A robot's flipper swings on an 8 mm shaft, and this housing holds the shaft's two bearings. It must also stop the flipper 150° each way from pointing ahead.

Measure outward from the outer face of the bracket that carries it.
- Bracket: 2 mm sheet, 20 mm pilot hole, four M3 clearance holes on a 20 mm square; screws come from inside.
- Bearings 8 × 16 × 5, at 8 to 13 mm and 28 to 33 mm. Between them a loose spacer, 13.7 mm outside, must stay roughly centred until the shaft is pushed in.
- The shaft's flange faces you at 35 mm. From it a 6 mm pin, 16 mm off the axis on the flipper's side, reaches in to 28.8 mm.
- A felt ring, 24 mm outside, is glued on your end face.
- A cable coil outside leaves 48 mm diameter free.

A child's 100 N pull puts 820 N on the pin at the stop, and about 620 N on the outer bearing. 2,000 a year.

Two bearing seats in line and a stop in one body call for turning, with the stop milled afterwards. In 6061-T6 the pin's 820 N over 5 × 4.2 mm is 39 MPa, far below yield, so steel would only add weight.

The body is 36 mm across and ends at 33 mm, level with the outer bearing. A 19.96 mm spigot centres it in the bracket. Four M3 threads, 7.5 deep, take the screws.

Both seats are 0.01 under the bearings' size, for a light press. Between them the bore is 14 mm: it gives each outer ring a shoulder, and centres the spacer within 0.3.

In the end face an arc-shaped rebate, open at the rim, 5.25 wide and 5 deep, lets the pin swing. It leaves a solid block opposite the forward direction, and that block is the stop. Its hollow ends fit the pin, so the load isn't on an edge. Inside the rebate, 4.75 mm of wall still backs the outer bearing and carries the felt.

CAD program (CadQuery, mm):

```python
"""Shoulder housing. For two 688 bearings; +x points ahead, and what the rebate leaves behind is the stop. z runs outward from the robot's middle, and the bracket's outer face is at z = 150."""

import math
import cadquery as cq

SHEET = 2
M3 = 3
LEAD_IN = 0.4
B688 = (8, 16, 5, 10.6)
SEAT_GRIP, PILOT_PLAY = 0.01, 0.04  # by which an outer ring's seat is smaller than the ring, and a pilot than its reamed hole
BRACKET_X = 150
HOUSING_END = 183
HOUSING_D = 36
HOUSING_BORE = 14
HOUSING_PILOT_D = 20
HOUSING_SCREWS = (20, 20)
HOUSING_TAP_DEEP = 7.5
SLEEVE_LONG = 15
CLUTCH_X = HOUSING_END - 2 * B688[2] - 2 * SLEEVE_LONG  # the inner end of a second spacer, as long as the first, behind the inner bearing
SWING_PIN = (6, 12)
SWING_PIN_R = 16
SWING = 150
SWING_PLAY = 0.25
SWING_DEEP = 5


def cos(degrees):
    return math.cos(math.radians(degrees))


def sin(degrees):
    return math.sin(math.radians(degrees))


def polar(r, degrees):
    return r * cos(degrees), r * sin(degrees)


def contour(start, lands, inside=False):
    """Radius and z along a turned piece's outside or bore, from its lands (diameter, end), with a lead-in on each open corner."""
    metal = -1 if inside else 1
    points = []
    for k, (d, end) in enumerate(lands):
        r, begin = d / 2, lands[k - 1][1] if k else start
        before, after = [lands[j][0] / 2 if 0 <= j < len(lands) else r - 9 * metal for j in (k - 1, k + 1)]
        leads = [min(LEAD_IN, (r - other) * metal) if (r - other) * metal > 0 else 0 for other in (before, after)]
        points += [(r - leads[0] * metal, begin), (r, begin + leads[0]), (r, end - leads[1]), (r - leads[1] * metal, end)]
    return list(dict.fromkeys((round(r, 3), round(z, 3)) for r, z in points))


def turned(start, outside, inside):
    profile = contour(start, outside) + contour(start, inside, True)[::-1]
    return cq.Workplane("XZ").polyline(profile).close().revolve(360, (0, 0, 0), (0, 1, 0))


INNER_SEAT = CLUTCH_X + SLEEVE_LONG  # where the inner bearing begins
HOUSING = (BRACKET_X - SHEET, [(HOUSING_PILOT_D - PILOT_PLAY, BRACKET_X), (HOUSING_D, HOUSING_END)],
           [(B688[1] + 0.5, INNER_SEAT - 1), (B688[1] - SEAT_GRIP, INNER_SEAT + B688[2]), (HOUSING_BORE, HOUSING_END - B688[2]), (B688[1] - SEAT_GRIP, HOUSING_END)])
REBATE_HALF, REBATE_END = SWING_PIN[0] / 2 + SWING_PLAY, SWING - math.degrees(SWING_PLAY / SWING_PIN_R)

taps = (
    cq.Workplane("XY", origin=(0, 0, BRACKET_X))
    .rarray(*HOUSING_SCREWS, 2, 2)
    .circle(M3 / 2)
    .extrude(HOUSING_TAP_DEEP)
)

# The rebate is an arc-shaped slot with round ends
rebate_in, rebate_out = SWING_PIN_R - REBATE_HALF, SWING_PIN_R + REBATE_HALF
end_x, end_y = polar(SWING_PIN_R, REBATE_END)
tip_x, tip_y = end_x - REBATE_HALF * sin(REBATE_END), end_y + REBATE_HALF * cos(REBATE_END)
rebate = (
    cq.Workplane("XY", origin=(0, 0, HOUSING_END))
    .moveTo(*polar(rebate_out, -REBATE_END))
    .threePointArc((rebate_out, 0), polar(rebate_out, REBATE_END))
    .threePointArc((tip_x, tip_y), polar(rebate_in, REBATE_END))
    .threePointArc((rebate_in, 0), polar(rebate_in, -REBATE_END))
    .threePointArc((tip_x, -tip_y), polar(rebate_out, -REBATE_END))
    .close()
    .extrude(-SWING_DEEP)
)

result = turned(*HOUSING).cut(taps).cut(rebate)
```
